In each joint of a robot's camera head, a bearing cartridge passes through a rectangular tube and stands 4 mm out of the far wall, with an M26 × 1 thread, in a 26.1 mm hole. This piece holds the cartridge in the tube and carries the potentiometer that measures the joint. Distances count outward from the tube's wall. The potentiometer has a 17 mm body, a 7 mm bush 6 mm long, and a shaft reaching 25 mm from the body, which must enter the joint's shaft, whose end lies at 2.6 mm, by at least 14 mm. Its body has to be turned to set the zero and then locked. The tube and all it carries, 2 kg, may hang on this piece over rough lawn. Two are needed a year.

I make this a threaded cap, turned from 6061-T6 bar, so that one piece is both nut and sensor mount.

The outside is 31 mm, which leaves a 2.5 mm rim around the thread to bear on the tube. The threaded bore is 6.5 mm deep and the cartridge stands out only 4 mm, so the rim tightens on the tube before the cartridge can reach the floor. Even at three times its weight the hanging load is only about 60 N on that thread. Rough lawn could still shake the cap loose and drop the head, so the M26 thread is put together with medium thread lock, which a spanner can break again.

The floor is 5 mm thick and guides the potentiometer's 7 mm bush. An M3 set screw enters from the side through the middle of the floor: loose, the body turns; tight, it is locked. The cap is 11.5 mm high, so the shaft enters by 16 mm. Two flats 27 mm apart on the floor take a spanner and stay clear of the set screw.

The model, in OpenSCAD:

```openscad
// Cartridge cap. Its rim lies on the tube's wall at z = 0, and outward is -z.

$fn = 96;

eps = 0.01;

LEAD_IN = 0.4;
CARTRIDGE_D = 26;
SPANNER = 27;
CAP_D = 31;
CAP_DEPTH = 6.5;
CAP_FLOOR = 5;
POT_BUSH = 7;

CAP_H = CAP_DEPTH + CAP_FLOOR;
CAP_SET_Z = CAP_FLOOR / 2 - CAP_H;
CAP_SET_D = 3;
CAP_SET_DEPTH = (CAP_D - POT_BUSH) / 2 + 0.5;


// Two spanner flats, facing y.
module with_flats(z0, height) {
    difference() {
        children();
        for (s = [-1, 1])
            translate([-SPANNER / 2, s * SPANNER - SPANNER / 2, z0 - eps])
                cube([SPANNER, SPANNER, height + eps]);
    }
}


module cap_blank() {
    r = CAP_D / 2;
    bore = CARTRIDGE_D / 2;
    bush = POT_BUSH / 2;
    rotate_extrude()
        polygon([
            [bore, 0],
            [bore, -CAP_DEPTH],
            [bush, -CAP_DEPTH],
            [bush, LEAD_IN - CAP_H],
            [bush + LEAD_IN, -CAP_H],
            [r - LEAD_IN, -CAP_H],
            [r, LEAD_IN - CAP_H],
            [r, 0]
        ]);
}


difference() {
    with_flats(-CAP_H, CAP_FLOOR) cap_blank();

    // Tapped set screw hole, from the rim into the bush's bore.
    translate([-CAP_D / 2 - eps, 0, CAP_SET_Z])
        rotate([0, 90, 0])
            cylinder(d = CAP_SET_D, h = CAP_SET_DEPTH + eps);
}
```
